On one arm of a camping chair a foam pad, 38.6 mm across and 340 mm long, sits on a level tube. It needs a cover against sun, sweat and rubbing, which is slid on over the pad before the chair is riveted together. Forearms rest on it, and people push themselves up by it. Its edges will be finished with binding tape that takes up 10 mm of their width. The chair's side table, when raised, reaches to 116 mm below the arm's axis, and hands need room between the two. 60,000 chairs a year have one cover each.

Skin rests on the top and sides, so the seam belongs underneath. The cover is one rectangle of backed 600D polyester, 1 mm thick, die cut and wrapped round the pad with both long edges hanging down together.

The wrap has a 38 mm bore, 0.6 mm under the pad, so the foam is lightly squeezed and keeps the cover from turning. Below the pad the two edges meet, and they end 34 mm under the arm's axis. Their last 10 mm are the seam, where tape and stitches hold them shut. That leaves 82 mm above the raised table.

At 350 mm the cover is 10 mm longer than the pad, so 5 mm hangs over each end and hides the foam.

The part in CadQuery (millimetres):

```python
"""Arm cover."""

from itertools import pairwise
from math import asin, atan2, cos, hypot, sin
import cadquery as cq

CLOTH = 1
ALLOWANCE = 10  # of a seam, and the width of a bound edge
SEAM = 0.04  # between two layers that are sewn together
LAYER = CLOTH + SEAM
PAD_D = 38
COVER_L, COVER_NECK = 350, 24


def straights(course):
    """Start and end of each straight of a course."""
    for (x0, z0, r0), (x1, z1, r1) in pairwise(course):
        a = atan2(z1 - z0, x1 - x0) - asin((r1 - r0) / hypot(x1 - x0, z1 - z0))
        yield (x0 + r0 * sin(a), z0 - r0 * cos(a)), (x1 + r1 * sin(a), z1 - r1 * cos(a))


def face_line(course, shift):
    """The straights that run beside a course, shift to its right."""
    return list(straights([(x, z, r + shift) for x, z, r in course]))


def draw(sketch, runs):
    """Draw straights joined by tangent arcs, from the start of the first one."""
    sketch = sketch.lineTo(*runs[0][1])
    for start, end in runs[1:]:
        sketch = sketch.tangentArcPoint(start, relative=False).lineTo(*end)
    return sketch


def loop(r, neck, tail, turn=4):
    """A course round the origin whose two tails hang down side by side."""
    x = LAYER / 2
    return [(-x, -tail, 0), (-x - turn, -neck, turn), (0, 0, -r), (x + turn, -neck, turn), (x, -tail, 0)]


COVER_R = (PAD_D + CLOTH) / 2
COVER = loop(COVER_R, COVER_NECK, COVER_NECK + ALLOWANCE)  # sewn shut

there, back = [face_line(COVER, e * CLOTH / 2) for e in (-1, 1)]
back = [(end, start) for start, end in reversed(back)]

strip = draw(cq.Workplane("XZ").moveTo(*there[0][0]), there)
strip = draw(strip.lineTo(*back[0][0]), back).close()

result = strip.extrude(COVER_L / 2, both=True)
```
